This closes the underside of the drone's frame, one at the nose and one at the tail. Measure outward from the craft's centre, and down from the deck's top.

- Two beams, 340 mm apart over their outer faces, end at 318 mm. Their undersides are 63 mm down, with an M3 thread in each at 304 mm, 144 mm off centre.
- The 3 mm deck ends at 362 mm, where it is 218 mm wide; from 328 mm inward it is 334 mm wide.
- A tab hangs from the deck's end, leaning inward by 2°, with an M3 thread 18 mm down.
- At the nose, a 0.3 kg sensor bracket hangs below on two M4 bolts at 323 mm, 56 mm off centre.
- A screwdriver must reach two screws in the deck at 340 mm, 90 mm off centre.

Spray comes from below, and water must get out at the tail. 2,000 a year.

Nose and tail share their interfaces, so one mould makes both. The two 4.5 mm holes at 323 mm carry the sensor bracket at the nose and drain the tray at the tail.

It is a shell of PA6-GF30 with 2.5 mm walls. The upper 45 mm of its walls leans 2°, which is the mould's draft and matches the deck's tab. Below that they slope in to a smaller floor. There are no walls beside the beams: only the floor runs on under them, to 292 mm, where two M3 screws hold it.

The third screw goes through the end wall into the tab. That hole lies across the mould's pull, so it is drilled afterwards instead of paying for a slide. Two 9 mm holes let the screwdriver through. A notch, 92 mm wide, opens the lower edge of the end.

CAD program (CadQuery, mm):

```python
"""Tray."""

from math import cos, radians, sin, tan
import cadquery as cq

FRAME_HALF = 170
BEAM_H = 60
BEAM_END = 318
FLANGE_LINE = 18  # screws in the beam's flanges, in from its back
DECK_T = 3
COVER_WALL = 2.5
NOSE_SCREWS = [(-90, -340), (90, -340)]  # the front cover's
TAIL_Y, TAIL_HALF, TAIL_CORNER = -365, 110, -330
TRAY_LIP = 45
TRAY_DRAFT = 2
TRAY_SCREW = -18
TRAY_DEPTH = DECK_T + BEAM_H
TRAY_BOLT, TRAY_HOLE = 304, (56, -323)  # the holes take the sensor bracket at the nose, and drain the tail
TRAY_ACCESS = 9  # over the front cover's screws, which go in last
TRAY_NOTCH = (46, -319, -42)  # half width, reach and top of the notch in its chin


def outline(points, z, grow=0):
    """A wire at height z through (x, y) or (x, y, corner radius), offset outward by grow."""
    pen = cq.Workplane("XY", origin=(0, 0, z))
    draw = pen.moveTo
    for before, here, after in zip([points[-1], *points], points, [*points[1:], points[0]]):
        a = cq.Vector(here[0] - before[0], here[1] - before[1]).normalized()
        b = cq.Vector(after[0] - here[0], after[1] - here[1]).normalized()
        out = (a + b).cross(cq.Vector(0, 0, 1))
        spot = cq.Vector(here[0], here[1]) + out * (grow / (1 + a.dot(b)))
        if len(here) == 2:
            pen = draw(spot.x, spot.y)
        else:
            radius = here[2] + grow
            turn = a.getAngle(b)
            lead = radius * tan(turn / 2)
            start, end = spot - a * lead, spot + b * lead
            middle = spot + (b - a).normalized() * (radius / cos(turn / 2) - radius)
            pen = draw(start.x, start.y).threePointArc((middle.x, middle.y), (end.x, end.y))
        draw = pen.lineTo
    return pen.close().val()


def both_sides(half):
    """An outline from its right half."""
    return [*half, *[(-p[0], *p[1:]) for p in reversed(half)]]


TRAY_PLAN = both_sides([(TAIL_HALF, TAIL_Y, 6), (FRAME_HALF, TAIL_CORNER, 6), (FRAME_HALF, -TRAY_BOLT + 12)])
TAB_Y = TAIL_Y + COVER_WALL  # the tray's inner face, at the deck's top
TAB_WAY = (0, -cos(radians(TRAY_DRAFT)), -sin(radians(TRAY_DRAFT)))
TAB_SCREW = (0, TAB_Y - TRAY_SCREW * tan(radians(TRAY_DRAFT)), TRAY_SCREW)


def tray_form(wall=0):
    lean = tan(radians(TRAY_DRAFT))
    chin = both_sides([(TAIL_HALF - 6, TAIL_CORNER - 2, 6), (FRAME_HALF - 4, -BEAM_END - 3, 6), (FRAME_HALF - 4, -TRAY_BOLT + 12)])
    floor = -TRAY_DEPTH - COVER_WALL + wall
    rows = [
        (TRAY_PLAN, 1 if wall else 0, -wall + lean * bool(wall)),
        (TRAY_PLAN, -TRAY_LIP + 0.5 * wall, -wall - TRAY_LIP * lean),
        (chin, floor, -0.3 * wall),
    ]
    return cq.Workplane(obj=cq.Solid.makeLoft([outline(*row) for row in rows], True))


floor, (half, reach, top) = -TRAY_DEPTH, TRAY_NOTCH

beams = (
    cq.Workplane("YZ")
    .polyline([(-BEAM_END - 0.5, floor), (-BEAM_END - 1.6, 2), (-280, 2), (-280, floor)])
    .close()
    .extrude(FRAME_HALF + 5, both=True)
)

notch = (
    cq.Workplane("XY", origin=(0, (TAIL_Y - 10 + reach) / 2, top))
    .rect(2 * half, reach - TAIL_Y + 10)
    .extrude(-TRAY_DEPTH)
    .edges("|Z")
    .fillet(5)
)

below = cq.Workplane("XY", origin=(0, 0, floor - 5))
bolt_x = FRAME_HALF - FLANGE_LINE - 8
bolts = below.pushPoints([(s * bolt_x, -TRAY_BOLT) for s in (-1, 1)]).circle(3.4 / 2).extrude(6)
holes = (
    cq.Workplane("XY", origin=(0, 0, floor - 5))
    .pushPoints([(s * TRAY_HOLE[0], TRAY_HOLE[1]) for s in (-1, 1)])
    .circle(4.5 / 2)
    .extrude(6)
)
access = (
    cq.Workplane("XY", origin=(0, 0, floor - 5))
    .pushPoints(NOSE_SCREWS)
    .circle(TRAY_ACCESS / 2)
    .extrude(-TRAY_LIP - floor + 5)
)
tab_hole = (
    cq.Workplane(cq.Plane(origin=TAB_SCREW, xDir=(1, 0, 0), normal=TAB_WAY))
    .circle(3.4 / 2)
    .extrude(5, both=True)
)

result = (
    tray_form()
    .cut(tray_form(COVER_WALL))
    .cut(beams)
    .cut(notch)
    .cut(bolts)
    .cut(holes)
    .cut(access)
    .cut(tab_hole)
)
```
